The squeegee of our scrubber hangs from two lift links through a small saddle, on which it can roll. We need the uprights that join links and saddle, one on each side, 100 a year.

Heights are from the roll axis. The saddle is a channel 64 mm long across the robot and 54 wide along it, from 12 below the axis to 20 above; the uprights weld to its ends. The links' 10 mm pins lie 50 and 91 above, over the saddle's middle. The squeegee's top plate lies 19.9 below. It must be free to roll 2 degrees each way and then meet a firm stop, for which there is no other part.

A snag in the middle pulls with up to 500 N along the floor, 68 below the roll axis, shared by both sides. At a wing tip, 362 out, it twists the pair as well. Dirty water runs over all of it.

One flat piece can hold the pins and stop the roll as well. It is laser-cut from 4.76 mm stainless 304.

The lower part is 54 wide, like the saddle, for a long weld. Above the saddle it tapers to 26 round the pins. Both 10 mm holes are reamed after welding, through the pair, so that the pins lie in line. The program shows them finished; the laser cuts them at 9.5, to leave metal for the reamer.

The foot is the roll stop. The upright's outer face lies 36.8 from the roll axis, where 2 degrees make 1.3 mm, so the foot ends 1.3 above the squeegee's plate.

In a snag, the pull acts 118 mm below the lower pin, and the pins are 41 apart. The upper one takes 500 x 118 / 41 = 1,440 N, or 720 a side. At 41 mm this bends the section through the lower hole by 29.5 N m, which gives 58 MPa. The twist from a snagged wing tip comes on top, and is to be tested.

CAD program (CadQuery, mm):

```python
"""Carrier ear, drawn flat: x runs along the robot, and y up from the foot, which lies 18.6 below the roll axis.
The heights among the constants are from the floor, 68 below that axis."""

import math
import cadquery as cq

STOUT = 3.04
PLATE = 4.76
PIN_D = 10
EAR_X = 32  # from the saddle's middle to the upright's inner face
WIPER_DROOP = 14
WIPER_ROLL = 2
WIPER_PIVOT_ZS = (132, 173)
WIPER_Z, WIPER_T = 26, 19.05
WIPER_TOP = WIPER_Z + WIPER_T
SADDLE_HALF = 27
SADDLE_TOP = 88


def ear(heights, foot):
    """An upright with two pivots at these heights; foot gives its corners below them."""
    top = heights[1]
    return (
        cq.Workplane("XY")
        .polyline([*foot, (13, heights[0]), (13, top + 13), (-13, top + 13), (-13, heights[0])])
        .close()
        .extrude(PLATE / 2, both=True)
        .edges("|Z and >Y")
        .fillet(12)
        .faces(">Z")
        .workplane(origin=(0, 0, 0))
        .pushPoints([(0, h) for h in heights])
        .hole(PIN_D)
    )


CARRIER_TOP = WIPER_TOP + STOUT
EAR_FOOT_Z = CARRIER_TOP + (EAR_X + PLATE) * math.tan(math.radians(WIPER_ROLL))  # the ears' feet stop the roll

y, top = SADDLE_HALF, SADDLE_TOP - EAR_FOOT_Z

result = ear([z - WIPER_DROOP - EAR_FOOT_Z for z in WIPER_PIVOT_ZS], [(-y, top), (-y, 0), (y, 0), (y, top)])
```
